Three leads run inside each arm tube of a cargo drone, and something has to hold them in place at three points per arm. The tube's bore is 37 mm. Measured from its centre, the leads lie in a row 8 mm to one side: a 5 mm power lead at 7 mm above the middle of the row, a 3.2 mm signal lead in the middle, and a 5 mm power lead 7 mm below. M4 bolts cross the tube through its centre, parallel to that row, and the leads must never chafe on them. The leads arrive with their plugs fitted, and the power plugs measure 15.6 x 8.2 mm across. The leads tug lightly whenever the arm folds. Expect damp and -20 to 50 °C. We need 7,200 a year, fitted and removed by hand.

A disc that fills the bore and grips the leads does the whole job without a fastener. I cut it from 3 mm EPDM sheet with a rule die, which is cheap at this number and stays soft in the cold.

The disc is 37.6 mm across, 0.6 over the bore, so it holds itself in the tube. The three holes sit where the leads run and are 12% smaller than them: 4.4, 2.8 and 4.4 mm. That leaves 3.4 mm of rubber between neighbouring holes. Held there, the power leads pass 8 - 2.5 - 2 = 3.5 mm from the bolts.

The plugs can't pass such holes, so a slit runs from each hole to the near edge. The program draws it 0.4 mm wide, but a rule die can't take out so thin a strip: each slit is to be one blade's cut, with no width. The grip goes on sideways after the plugs are through, and the tube then holds the slits shut.

CAD program (CadQuery, mm):

```python
"""Cable grip. Two hold the leads straight past the M4 bolts, and a third toward the arm's outer end. It is slit, and goes on after their plugs have passed."""

import cadquery as cq

TUBE_D, TUBE_BORE = 40, 37
TUBE_R = TUBE_D / 2
GRIP_T, GRIP_SLIT, SQUEEZE = 3, 0.4, 0.88
LOOM_Y, LOOM_PITCH = 8, 7  # the row lies parallel to the axis on which the arm folds, so that all three leads bend alike
ARM_LEADS = [((LOOM_Y, LOOM_PITCH), 5), ((LOOM_Y, -LOOM_PITCH), 5), ((LOOM_Y, 0), 3.2)]  # plus, minus and command, each in braided sleeving

grip = cq.Workplane("XY").circle(TUBE_BORE / 2 + 0.3).extrude(GRIP_T)
for at, d in ARM_LEADS:
    lead = cq.Workplane("XY", origin=(*at, 0))
    grip = grip.cut(lead.circle(d * SQUEEZE / 2).extrude(GRIP_T))
    grip = grip.cut(lead.box(TUBE_R, GRIP_SLIT, GRIP_T, centered=(False, True, False)))

result = grip
```
